An inspection robot has a smiling mouth: a curved slot in its painted steel face, with a yellow acrylic plate behind it. This part holds the plate to the back of the steel.

- The slot is 23 mm wide with round ends. Its middle line is an arc of 260 mm radius, with the end centres 320 mm apart.
- The plate follows the same arc, 47 mm wide and 3 mm thick, and weighs about 65 g.
- From 5 to 40 °C the acrylic grows and shrinks more than the steel, and must neither crack nor come off.
- Drips that run down the face must not get in.
- Nothing but the yellow plate may show through the slot.
- 30 a year.

Screws would show or would pin the acrylic, and a hard glue would fight its growth. Double-sided foam tape holds, seals and gives, all in one.

I cut it as one closed ring, so water finds no joint. The outside follows the plate's edge. The inside keeps 1 mm back from the slot, out of sight. That leaves a band 11 mm wide all round, far more than 65 g needs.

The thickness comes from the heat. Acrylic outgrows steel by about 60 × 10⁻⁶ per degree. Over 367 mm and 20 degrees that is 0.44 mm, or 0.22 mm at each end. A tape 1 mm thick shears by about a fifth, which foam stands.

The laser follows the curve directly from the tape sheet, so 30 a year need no cutting die.

The model, in build123d:

```python
"""Smile tape. Adhesive foam: it lets the acrylic grow against the steel."""

from build123d import *

SMILE_SPAN = 320
SMILE_SAG = 55
SMILE_W = 23
SMILE_LAP = 12
TAPE_T = 1


def smile(width):
    with BuildSketch() as band:
        with BuildLine(mode=Mode.PRIVATE) as middle:
            SagittaArc((SMILE_SPAN / 2, 0), (-SMILE_SPAN / 2, 0), SMILE_SAG)
        SlotArc(middle.edge(), width)
    return band.sketch


with BuildPart() as tape:
    extrude(smile(SMILE_W + 2 * SMILE_LAP), amount=-TAPE_T)
    extrude(smile(SMILE_W + 2), amount=-TAPE_T, mode=Mode.SUBTRACT)

result = tape.part
```
